The drive wheels of a warehouse vehicle need a tread that grips dry concrete and doesn't come off its hub.
- Hub: aluminium rim, 164 mm diameter and 50 mm wide, blasted and primed. It has two grooves, 6 mm wide and 2 mm deep, 10 and 40 mm from the inboard side, and twelve 8 mm holes, 4 mm deep, round the middle.
- Rolling diameter: 180 mm. Width: no more than the hub's.
- Load: up to about 1.8 kN a wheel, with 87 N m of peak torque in both directions.
- Use: indoors, up to 1.1 m/s, with turns on the spot and 8 mm door thresholds.
- Quantity: 600 a year.

Turning on the spot scrubs the tread, and the torque tries to drag it round the rim. I choose polyurethane, moulded straight onto the hub, which stands in the mould as an insert. The material flows into the grooves and holes, so the tyre is locked as well as bonded. If the bond failed, the twelve pegs would share 87 N m / 82 mm = 1,060 N, or 88 N each, about 2.8 MPa on each peg's side.

The hub also keeps the ring from shrinking as it cools. The tread is 8 mm thick at the middle and falls by 0.5 mm in radius toward each side. That is draft for a mould that parts at the middle, and it puts the rolling diameter on the centre line. Bevels of 3 mm at both edges keep the corners from tearing on thresholds.

The model, in CadQuery:

```python
"""Tyre. Polyurethane, moulded onto the blasted and primed rim and into its grooves and holes; it tapers a little from the middle, for draft."""

import cadquery as cq


def pair(half, middle=0):
    return middle + half, middle - half


EDGE_BREAK = 0.5  # chamfer on the hub's edges, which a hand meets
WHEEL_R = 90
WHEEL_W = 50
HUB_R = 82
TYRE_GROOVE, TYRE_GROOVES, TYRE_KEY, TYRE_KEYS = (6, 2), pair(15, WHEEL_W / 2), (8, 4), 12  # in the rim, filled by the tyre


def turned(section):
    """Revolves a half section of (radius, z) about z."""
    return section.revolve(360, (0, 0, 0), (0, 1, 0))


edge, root = WHEEL_R - 0.5, HUB_R - TYRE_KEY[1]

tyre = turned(
    cq.Workplane("XZ")
    .polyline([
        (HUB_R - EDGE_BREAK, 0), (edge - 3, 0), (edge, 3), (WHEEL_R, WHEEL_W / 2),
        (edge, WHEEL_W - 3), (edge - 3, WHEEL_W), (HUB_R - EDGE_BREAK, WHEEL_W),
        (HUB_R, WHEEL_W - EDGE_BREAK), (HUB_R, EDGE_BREAK),
    ])
    .close()
)

for z in TYRE_GROOVES:
    tyre = tyre.union(turned(cq.Workplane("XZ").center(0, 0).moveTo(HUB_R, z).rect(2 * TYRE_GROOVE[1], TYRE_GROOVE[0])))

# the keys run 1 mm into the tyre's body
key = cq.Workplane("YZ", origin=(root, 0, WHEEL_W / 2)).circle(TYRE_KEY[0] / 2).extrude(TYRE_KEY[1] + 1)
for k in range(TYRE_KEYS):
    tyre = tyre.union(key.rotate((0, 0, 0), (0, 0, 1), 360 * k / TYRE_KEYS))

result = tyre
```
